- Brings water from the hose to the valve body through a shower's handle, and holds the hose.
- Datum: hose washer face on the thread's axis; y up, z forward.
- Hose: G1/2 male, ISO 228, flat end, 11 mm free below the handle.
- Strainer: 14 mm across, 2 thick, seat at y 3.
- Handle: from y 11 a D-shaped room, 26.8 wide, z −12.4 to 11.6, narrowing slightly upward. Ribs block it above y 40.3, except within x ±7, and within x ±12.2 at z −6 to 0. It must take the nut's torque and the hose's leverage.
- Valve body: socket on an axis at z −3, bore 11.4, outside 14.4, mouth y 48, end y 58.8; a half-round ledge, bored 9.3, starts at y 55. Two 9 × 1.5 O-rings seal it. Lugs 6 mm wide offer faces at x ±8.4, y 53, raked 10°.
- Joined by one push from below.
- 100 N pull with 10 bar inside; 60 °C. 100,000 a year.

A moulded thread, a pressure seal and two spring clips in one piece suit acetal.

At 10 bar the socket pushes back with 1 × π/4 × 11.4² = 102 N, so the clips must hold 202 N with the pull. Each is 6 × 2.4 mm: 7 MPa of tension in the arms, and 21 MPa on hooks that overlap by 0.8 mm. The hooks bear 1.75 mm inside the arms' middle, which adds 101 × 1.75 / 5.76 = 31 MPa of bending, to be tested at 60 °C. Snapping in strains them about 1.5 × 2.4 × 0.8 / 12² = 2%. The offset load also springs the hooks outward. Their rake pulls them back with 101 × tan 10° = 18 N, which cancels about four fifths of that. The arms' stiffness limits the rest to (101 × 1.75 × 12² / 2 − 18 × 12³ / 3) / (2700 × 6.9) = 0.13 mm of the 0.8 mm overlap when cold. At 60 °C acetal is softer and creeps, so the same test must show that they stay on.

Two D-shaped flanges, 2.8 mm thick and 23 mm apart, pass torque and leverage to the handle. Small crush ribs on them take up the play.

The bore starts at 13 mm, narrows to 5.9 mm and moves 3 mm back to the socket's axis. Both O-rings lie side by side on one 9 mm seat, where a 1.2 mm gap squeezes them about 20%. The mould's halves part along the axis and form thread and clips; a sleeve forms that seat, so no parting line crosses it.

The part in build123d (millimetres):

```python
"""Inlet tube."""

import math
from build123d import *

UPRIGHT = Rot(-90, 0, 0)
DRAFT = 1
SLOPE = math.tan(math.radians(DRAFT))
FOOT = 11
ROOM_HALF, ROOM_FRONT, ROOM_BACK = 13.6, 11.6, -12.4
BODY_FOOT = 60.5
PLAY = 0.15  # a side, in running fits
THREAD_D, THREAD_ROOT, THREAD_PITCH, THREAD_UNDER = 20.955, 18.631, 1.814, 0.14
INLET_BORE, STRAINER_D, STRAINER_Y, STRAINER_T = 13, 14, 1, 2
MOUTH = 48
SOCKET_END = 58.8
SOCKET_BORE = 11.4
SOCKET_Z = -3
JOG = (FOOT + 3, FOOT + 17)  # between these places the tube moves back to the socket's axis
INLET_SEAL_ID = 9
GLAND, SPIGOT_END = MOUTH + 3, SOCKET_END - 1.5  # two rings lie side by side on a seamless seat, between the spigot's shoulder and a ledge in the socket
CLIP_Y, CLIP_X, CLIP_ROOT, CLIP_W, CLIP_T, BARB = 53, 8.4, 40, 6, 2.4, 0.8
HOOK_RAKE = math.tan(math.radians(10))
INLET_FLANGE_T = 2.8
CRUSH = 0.05


def level(z):
    return Plane.XY.offset(z)


def handle_room(y, gap=0):
    """The D-shaped inside of the handle, across it at y."""
    inset = gap + 0.6 * SLOPE * (y - FOOT)
    with BuildSketch(Plane.XZ.offset(-y)) as room:
        with Locations((0, (ROOM_FRONT + ROOM_BACK) / 2)):
            Trapezoid(2 * (ROOM_HALF - inset), ROOM_FRONT - ROOM_BACK - 2 * inset, 90 - DRAFT)
        fillet(room.vertices().group_by(Axis.Y)[0], 10 - inset)
        fillet(room.vertices().group_by(Axis.Y)[-1], 1.8 - inset)
    return room.sketch


def tube_section(y, z, r):
    return Face(Wire.make_circle(r, Plane((0, y, z), (0, 0, 1), (0, 1, 0))))


def inlet_core():
    seat, r = STRAINER_Y + STRAINER_T, INLET_BORE / 2
    with BuildPart() as core:
        loft([tube_section(0, 0, STRAINER_D / 2 + 0.03), tube_section(seat, 0, STRAINER_D / 2)])
        loft([tube_section(*row) for row in ((seat, 0, r), (JOG[0], 0, r - 0.1), (JOG[1], SOCKET_Z, 3.25), (SPIGOT_END, SOCKET_Z, 2.95))], ruled=True)
    return core.part


crest, root = (THREAD_D - THREAD_UNDER) / 2, (THREAD_ROOT - THREAD_UNDER) / 2
land, seat, pipe = SOCKET_BORE / 2 - 0.12, INLET_SEAL_ID / 2, 5.3
with BuildPart() as turn:  # one turn of the moulded G1/2 ridge
    with BuildLine():
        Helix(THREAD_PITCH, THREAD_PITCH, root)
    with BuildSketch(Plane.XZ):
        Polygon((root - 0.1, -0.8), (crest, -0.14), (crest, 0.14), (root - 0.1, 0.8), align=None)
    sweep(is_frenet=True)
with BuildPart() as tube:
    with BuildSketch():
        Polygon((0, 0), (root - 0.3, 0), (root, 0.3), (root, FOOT + 1), (8.4, JOG[0]), (0, JOG[0]), align=None)
    revolve(axis=Axis.Y)
    with Locations(*[Pos(0, 1.2 + k * THREAD_PITCH) * UPRIGHT * Rot(0, 0, 70) for k in range(5)]):
        add(turn.part)
    loft([tube_section(JOG[0], 0, 8.4), tube_section(JOG[1], SOCKET_Z, pipe)])
    with BuildSketch(level(SOCKET_Z)):  # spigot
        Polygon((0, JOG[1]), (pipe, JOG[1]), (pipe, MOUTH - 1), (land, MOUTH), (land, GLAND), (seat + 0.04, GLAND),
                (seat - 0.02, SPIGOT_END - 0.8), (seat - 0.4, SPIGOT_END), (0, SPIGOT_END), align=None)
    revolve(axis=Axis((0, 0, SOCKET_Z), (0, 1, 0)))
    for y, z in ((FOOT, 0), (CLIP_ROOT - INLET_FLANGE_T, SOCKET_Z)):  # two flanges pass the hose's torque and leverage to the handle
        top = y + INLET_FLANGE_T
        with BuildPart():
            loft([handle_room(place, gap) for place, gap in ((y - 0.1, -CRUSH), (top - 1, -CRUSH), (top + 0.1, 2 * PLAY))], ruled=True)
            with BuildSketch(Plane.XZ):  # six crush ribs take up the play
                with Locations((0, z)):
                    Rectangle(30, 1.2)
                    with GridLocations(8, 0, 2, 1):
                        Rectangle(1.2, 32)
            extrude(amount=-BODY_FOOT, mode=Mode.INTERSECT)
            loft([handle_room(place, PLAY) for place in (y - 0.1, top + 0.1)])
            with BuildSketch(Plane.YZ):
                Polygon((y, z), (y + 0.2, z - 16), (top - 0.2, z - 16), (top, z), (top - 0.2, z + 16), (y + 0.2, z + 16), align=None)
            extrude(amount=15, both=True, mode=Mode.INTERSECT)
            with Locations((0, y, ROOM_FRONT)):  # drain for splash water
                Box(4, 10, 3, mode=Mode.SUBTRACT)
    with BuildSketch(level(SOCKET_Z)):  # clips, raked to counter their springing open under load
        arm, hook = CLIP_X + PLAY, CLIP_X - BARB
        Polygon((4, CLIP_ROOT - 3.5), (arm + CLIP_T, CLIP_ROOT - 2), (arm + CLIP_T, CLIP_Y + 1), (arm + 1.8, SPIGOT_END), (arm + 0.3, SPIGOT_END), (hook, CLIP_Y + 1),
                (hook, CLIP_Y - BARB * HOOK_RAKE), (arm, CLIP_Y + PLAY * HOOK_RAKE), (arm, CLIP_ROOT + 1), (arm - 1, CLIP_ROOT + 0.1), (4, CLIP_ROOT + 0.1), align=None)
        mirror(about=Plane.YZ)
    extrude(amount=CLIP_W / 2, both=True)
    add(inlet_core(), mode=Mode.SUBTRACT)

result = tube.part
```
